- One of two side pins on which a grinding spindle's gimbal ring slides and pitches.
- Positions are radii from the spindle axis.
- Gimbal ring, steel at 30 HRC: a milled flat at 70 mm with a 6.00 mm hole, chamfered 0.4 mm at the flat and open to the ring's bore at 63.5 mm. Another ring moves inside, at 62.3 mm.
- Groove in the housing: hardened and ground, 8.00 mm wide, from 71.5 to 77 mm, with 0.5 mm corner radii at its floor.
- Motion: 10 mm along the groove while turning 5° either way, all day in small strokes.
- Load: up to 330 N across the groove.
- It must not work loose, and it is not removed in service.
- Greased; 600 a year.

The pin slides and turns under load against hard steel, so it is 100Cr6, turned, hardened, and ground on both diameters.

A round head lets the ring pitch while the pin slides. At 7.96 mm it has 0.04 mm of play in the groove. It stands 6.5 mm above the flat and so ends at 76.5 mm, half a millimetre short of the groove's floor; the 6 mm dome keeps its edge away from the corner radii.

The shank is 6.03 mm, pressed 0.03 mm over its hole until the head's shoulder sits on the flat. The hole's chamfer makes room for the radius that grinding leaves under the head, which may be 0.3 mm at most. The shank is 6.5 mm long and ends level with the gimbal's bore, so nothing reaches the ring inside.

The load acts about 3.3 mm above the flat, on the head's straight part. In the shank that makes 330 x 3.3 / 21.5 = 51 MPa, so strength is no issue and wear decides the steel.

The model, in CadQuery:

```python
"""Guide pin. Its round head slides and turns in a side groove, and takes the upright loads.

z = 0 is the head's shoulder, on the gimbal's flat 70 mm from the spindle axis; Z points outward.
"""

from math import sqrt
import cadquery as cq

GROOVE_W = 8
PIN_D, PIN_DOME_R, PIN_PRESS, PIN_PLAY = 6, 6, 0.03, 0.04
GUIDE_HEAD_D, GUIDE_HEAD_L, GUIDE_SHANK_L = GROOVE_W - PIN_PLAY, 6.5, 6.5


def dome_height(d, r):
    return r - sqrt(r * r - d * d / 4)


shank = PIN_D + PIN_PRESS
result = (
    cq.Workplane("XZ")
    .moveTo(0, -GUIDE_SHANK_L)
    .lineTo(shank / 2 - 0.5, -GUIDE_SHANK_L)
    .lineTo(shank / 2, -GUIDE_SHANK_L + 0.5)
    .lineTo(shank / 2, 0)
    .lineTo(GUIDE_HEAD_D / 2 - 0.3, 0)
    .lineTo(GUIDE_HEAD_D / 2, 0.3)
    .lineTo(GUIDE_HEAD_D / 2, GUIDE_HEAD_L - dome_height(GUIDE_HEAD_D, PIN_DOME_R))
    .threePointArc(
        (GUIDE_HEAD_D / 4, GUIDE_HEAD_L - dome_height(GUIDE_HEAD_D / 2, PIN_DOME_R)),
        (0, GUIDE_HEAD_L),
    )
    .close()
    .revolve(360, (0, 0), (0, 1))
)
```
